- Holds the stub axle of a robot's track idler and moves it to tension the track.
- Datum: axle centre in mid-travel; travel 10 mm each way along the hull.
- Runs in a channel in the side plate's inner face: 8 deep, from 18 below to 49 above the axle. The plate ends 69 in front of the axle, but a round recess for the idler ends the channel's floor 80 in front. A cover sheet closes the channel.
- Four M6 clamp screws, fixed in the plate: 91 and 121 in front, 40 above and 8 below.
- An M4 x 40 setting screw comes from the front, 14 above the axle and 4 below the plate's face. It turns in place, with its tip 124 in front of the axle.
- Axle spigot 14.98, clamped by an M8 screw with a 24 washer.
- A jammed track pulls the idler forward with 750 N, 38 outboard of the plate's inner face.
- Mud and rain; ten a year.

The pull acts 34 mm outside the slide's middle, so it bends the arm sideways with 750 x 34 = 25,500 N mm. At the weakest section, 21 mm of metal beside the axle bore, 8 mm thickness gives 25,500 / (21 x 8² / 6) = 114 MPa.

Aluminium would bear that too, but over the 90 mm of free arm at full travel it would tilt the idler by about 1.2 degrees. Stainless 303 tilts 0.44, so I mill the slide from that and blacken it.

Its 8 mm fills the channel, and the clamp screws press it between sheet and plate. Their slots are 6.6 wide and 20 between centres, for 10 mm each way.

The setting screw runs in 10 mm of M4 thread in the front edge, of which it still fills about 5 at full travel. A window of 24 x 14 behind the thread gives its tip room.

CAD program (FreeCAD, mm):

```python
"""Tension slide. X runs to the rear from the drive wheel's axis, Y is the height above the ground; the axle's centre is at (IDLER_X, IDLER_Z), about (490, 84)."""

import math
import FreeCAD as App
import Part
from FreeCAD import Vector

CLEAR = {2: 2.4, 3: 3.4, 4: 4.5, 5: 5.5, 6: 6.6, 8: 9}
LINK_PITCH, LINKS = 30, 52
WHEEL_LINKS, IDLER_LINKS = 24, 14  # links that would go once round each wheel
CLEAT_TOP = 16.5
WHEEL_PITCH_R = LINK_PITCH / 2 / math.sin(math.pi / WHEEL_LINKS)
IDLER_PITCH_R = LINK_PITCH / 2 / math.sin(math.pi / IDLER_LINKS)
WHEEL_Z, IDLER_Z = CLEAT_TOP + WHEEL_PITCH_R, CLEAT_TOP + IDLER_PITCH_R


def pin_path(s, span):
    """The point (x, z) at s along the pins' loop, which starts under the drive axis; and the loop's length."""
    slope = 2 * math.atan((WHEEL_PITCH_R - IDLER_PITCH_R) / span)
    small, large = IDLER_PITCH_R * (math.pi - slope), WHEEL_PITCH_R * (math.pi + slope)
    length = 2 * span + small + large
    s %= length
    if s < span:
        return (s, CLEAT_TOP), length
    if (s := s - span) < small:
        return (span + IDLER_PITCH_R * math.sin(s / IDLER_PITCH_R), IDLER_Z - IDLER_PITCH_R * math.cos(s / IDLER_PITCH_R)), length
    if (s := s - small) < span:
        return (span + IDLER_PITCH_R * math.sin(slope) - s * math.cos(slope), IDLER_Z + IDLER_PITCH_R * math.cos(slope) + s * math.sin(slope)), length
    turn = math.pi - slope + (s - span) / WHEEL_PITCH_R
    return (WHEEL_PITCH_R * math.sin(turn), WHEEL_Z - WHEEL_PITCH_R * math.cos(turn)), length


def lay_track(first):
    """The pins of a closed track, one pitch apart, from the one at `first`; and the wheel centres' distance that it needs."""
    span = 490
    for _ in range(5):
        s, pins = first, []
        for _ in range(LINKS):
            pins.append(pin_path(s, span)[0])
            for _ in range(6):
                s += LINK_PITCH - math.dist(pin_path(s, span)[0], pins[-1])
        span += (s - first - pin_path(0, span)[1]) / 2
    return pins, span


IDLER_X = round(min(lay_track(s)[1] for s in range(0, LINK_PITCH, 3)), 2)
SLIDE_T = 8
TENSION_TRAVEL = 10  # each way from the middle of the slots
SLIDE_X, SLIDE_Z, SLIDE_ARM, SLIDE_BORE = (351, 417), (66, 133), 36, 15
CLAMP_SCREWS = [(x, z) for z in (124, 76) for x in (369, 399)]
TENSION_Z, TENSION_NUT_L = 98, 10  # the tension screw's height, and its thread in the slide


def upright_edges(shape):
    return [e for e in shape.Edges if abs(e.CenterOfMass.z - SLIDE_T / 2) < 0.01]


def slide_blank():
    x0, x1, x2 = SLIDE_X[0], SLIDE_X[1], IDLER_X + SLIDE_ARM / 2
    y0, y1, y2 = SLIDE_Z[0], SLIDE_Z[0] + SLIDE_ARM, SLIDE_Z[1]
    points = [(x0, y0), (x2, y0), (x2, y1), (x1, y1), (x1, y2), (x0, y2), (x0, y0)]
    outline = Part.makePolygon([Vector(x, y, 0) for x, y in points])
    blank = Part.Face(outline).extrude(Vector(0, 0, SLIDE_T))
    blank = blank.makeFillet(SLIDE_ARM / 2 - 2, [e for e in upright_edges(blank) if e.CenterOfMass.x > x2 - 0.01])
    return blank.makeFillet(4.5, [e for e in upright_edges(blank) if e.CenterOfMass.x < x1 + 1])


def slot(x, y, travel, d):
    r = d / 2
    a, b = Vector(x - travel, y - r, 0), Vector(x + travel, y - r, 0)
    c, e = Vector(x + travel, y + r, 0), Vector(x - travel, y + r, 0)
    wire = Part.Wire([
        Part.LineSegment(a, b).toShape(),
        Part.Arc(b, Vector(x + travel + r, y, 0), c).toShape(),
        Part.LineSegment(c, e).toShape(),
        Part.Arc(e, Vector(x - travel - r, y, 0), a).toShape(),
    ])
    return Part.Face(wire).extrude(Vector(0, 0, SLIDE_T))


def slide_openings():
    """Slots for the clamp screws, and room for the tension screw's tip."""
    openings = [slot(x, y, TENSION_TRAVEL, CLEAR[6]) for x, y in CLAMP_SCREWS]
    room = Part.makeBox(24, 14, SLIDE_T, Vector(SLIDE_X[0] + TENSION_NUT_L, TENSION_Z - 7, 0))
    openings.append(room.makeFillet(3.3, upright_edges(room)))
    return openings


slide = slide_blank()
slide = slide.cut(Part.makeCylinder(SLIDE_BORE / 2, SLIDE_T, Vector(IDLER_X, IDLER_Z, 0)))
for opening in slide_openings():
    slide = slide.cut(opening)
slide = slide.cut(Part.makeCylinder(4 / 2, TENSION_NUT_L + 1, Vector(SLIDE_X[0], TENSION_Z, SLIDE_T / 2), Vector(1, 0, 0)))

result = slide.removeSplitter()
Part.show(result)
```
